Two half shells form a chute in which a switch blade breaks 100 A at 27 kV; this is the front half, 20,000 a year. Datum is the chute's rear edge at contact height, on the plane where the halves meet.

A steel bracket 4 mm thick lies in that plane, reaching 17 mm ahead and 31.5 mm up and down, with 5 mm rivets 8 mm ahead and 23 mm above and below. On this half's side a contact strip 23 mm wide runs from 3 to 79 mm ahead, 2 to 2.8 mm off the plane; at 74 mm it dips to the plane, to hold the blade back as the switch opens. An 8 mm coil spring at 62 mm presses on it with 14 N and needs a seat 9 mm off the plane. The blade, 2 mm thick, enters from the front. As the switch closes, its tip moves on a 447 mm radius about a point 25 mm ahead and 429 mm below; as it opens, the tip lags behind the strips' dips and then springs out. The chute must help to quench the arc and keep rain off the contacts.

Acetal gives off gas where the arc touches it, and that gas cools the arc, so the wall itself does the quenching. The face stands 2 mm off the middle plane and makes half of a 4 mm slot, close round the 2 mm blade. Lands 3 mm wide close the slot along the top and the rear. The bracket ends at 17 mm, so a top land that started 19 mm ahead would leave a hole 2 mm long and 4 mm wide where rain can fall on the contacts. The top land therefore runs back over the bracket to the rear edge, 0.2 mm clear of the steel; the room above the bracket thins it there to 0.7 mm at the least. The front and the forward half of the underside stay open for the blade and the gas, and the mouth flares at 25 degrees to catch a blade that comes in off line.

A raised cover, 82 x 29 mm, houses the contact strip. Its 2.5 mm roof puts the spring's seat at 9 mm, inside a moulded ring that keeps the spring in place.

The wall is 2.5 mm. A lattice of ribs 1.6 mm wide stiffens it; thinner than the wall, they leave little sink. Besides the two bracket rivets, four lugs 4 mm thick take rivets round the rim. The ribs and the outer edge have 1 degree of draft.

The model, in build123d:

```python
"""Front shell, lying flat: X runs ahead, Y up, and Z out from the plane where the halves meet."""

from functools import cache
from math import radians, sin, tan
from build123d import *

BRACKET_T = 4
RIVET_PLAY = 0.2
CHUTE_OUTLINE = [(0, 33, 2), (0, -38, 3), (85, -95, 30), (139, -112, 16), (154, -88, 20), (178.5, -82, 8), (207.5, -3, 22), (166, 3.5, 30), (84, 30, 20)]
SLOT, WALL, RIB_W, RIB_H, LAND_W, DRAFT = BRACKET_T, 2.5, 1.6, 2.5, 3, 1
FLARE_AT, FLARE_TURN, FLARE = (172.5, 0), -15, 25
RIB_NODE, RIB_PAD_D, RIB_ROWS = (90, -15.5), 4.2, [(13, 28, range(-2, 2)), (-48, 27.5, range(-2, 3))]  # angle, spacing, places
LUGS, LUG_R, LUG_T = [((60, 37), 0), ((152, 15.5), -18), ((31.5, -65), 146), ((70.5, -91), 146)], 5, 4
POCKET_L, POCKET_W, POCKET_H, FLANGE_L, FLANGE_H = 82, 29, 11.5, 15, 5
FLANGE_RIVETS = [(8, 23), (8, -23)]
PIP_X = 62
UP = (Align.CENTER, Align.CENTER, Align.MIN)
CUT = Mode.SUBTRACT


def polar(r, angle):
    return Vector(r, 0).rotate(Axis.Z, angle)


def rounded_line(corners, close=False):
    radii = [c[2] if len(c) > 2 else 0 for c in map(tuple, corners)]
    with BuildLine(mode=Mode.PRIVATE) as line:
        FilletPolyline([tuple(c)[:2] for c in corners], radius=radii if close else radii[1:-1], close=close)
    return line.wire()


def outline(corners):
    face = Face(rounded_line(corners, close=True))
    return face if face.normal_at().Z > 0 else -face


def prism(corners, width):
    """An outline in XZ, drawn out evenly to both sides."""
    return Solid.extrude(Plane.XZ.offset(width / 2) * outline(corners), (0, width, 0))


def turned(corners):
    return Solid.revolve(Plane.XZ * outline(corners), 360, Axis.Z)


def flared_layer(low, high, fade=0, reach=45):
    """All that lies between two heights over the chute's middle plane and its flared mouth; its top sinks by fade toward the lip."""
    rise = reach * tan(radians(FLARE))
    return Pos(FLARE_AT) * Rot(0, 0, FLARE_TURN) * prism([(-220, low), (0, low), (reach, low + rise), (reach, high + rise - fade), (0, high), (-220, high)], 400)


@cache
def make_front_shell():
    inner, outer, tall = SLOT / 2, SLOT / 2 + WALL, 28
    edge = outline(CHUTE_OUTLINE)
    within = lambda by: Face(edge.outer_wire().offset_2d(-by))
    body = extrude(Pos(0, 0, inner) * edge, tall, taper=DRAFT)
    (rise, rise_step, rising), (fall, fall_step, falling) = RIB_ROWS
    skew = sin(radians(rise - fall))
    with BuildPart() as ribs:
        for angle, spacing, places in RIB_ROWS:
            with BuildSketch(Plane(Pos(*RIB_NODE, inner) * Rot(0, 0, angle))):
                with Locations([(0, spacing * i) for i in places]):
                    Rectangle(300, RIB_W)
            extrude(amount=tall, taper=DRAFT)
        with BuildSketch(Plane((*RIB_NODE, inner))):  # a round pad where two ribs cross
            with Locations([polar(fall_step * j / skew, rise) - polar(rise_step * i / skew, fall) for i in rising for j in falling]):
                Circle(RIB_PAD_D / 2)
        extrude(amount=tall, taper=DRAFT)
        add(flared_layer(inner, outer + RIB_H, fade=3.8), mode=Mode.INTERSECT)
    with BuildPart() as lands:  # they shut the slot along the top and the rear, and clear the bracket by 0.2
        with BuildSketch(Plane.XY.offset(inner)):
            add(edge - within(LAND_W))
            add(outline([(-5, -33), (-5, -110), (80, -110), (80, -20), (165, -20), (165, 40), (-5, 40), (-5, 31.7), (17.2, 31.7), (17.2, -33)]), mode=Mode.INTERSECT)
        extrude(amount=-inner)
    with BuildPart() as shell:
        add([flared_layer(inner, outer), ribs.part])
        add(flared_layer(inner, outer + RIB_H) - Solid.extrude(within(RIB_W + 0.2), (0, 0, tall)))  # rim
        with Locations((0, 0, inner)):
            Box(2 * FLANGE_L, 120, FLANGE_H - inner, align=UP)
        add(body, mode=Mode.INTERSECT)
        add(lands.part)
        for length, height in ((POCKET_L, POCKET_H), (FLANGE_L, POCKET_H + 0.5)):  # cover of the arcing contact
            with BuildSketch(Plane((length / 2 + 0.2, 0, inner))):
                Rectangle(length, POCKET_W)
            extrude(amount=height - inner, taper=2 * DRAFT)
        with BuildSketch(Plane((POCKET_L / 2 + 0.2, 0, inner))):
            RectangleRounded(POCKET_L - 4.4, POCKET_W - 4.4, 1)
        extrude(amount=POCKET_H - WALL - inner, taper=2 * DRAFT, mode=CUT)
        with Locations((PIP_X, 0, POCKET_H - WALL)):  # spring seat
            add(turned([(4.2, 0), (4.3, -2), (5.5, -2), (5.6, 0)]))
        with BuildSketch():
            with Locations([Location(*lug) for lug in LUGS]):
                add(outline([(-14, -7.5), (14, -7.5), (6.5, -2, 6), (0, 9.5, LUG_R), (-6.5, -2, 6)]))
        extrude(amount=LUG_T, taper=DRAFT)
        with Locations([at for at, _ in LUGS]):
            Hole((4 + RIVET_PLAY) / 2)
        with Locations(FLANGE_RIVETS):
            Hole((5 + RIVET_PLAY) / 2)
    return shell.part


result = make_front_shell()
```
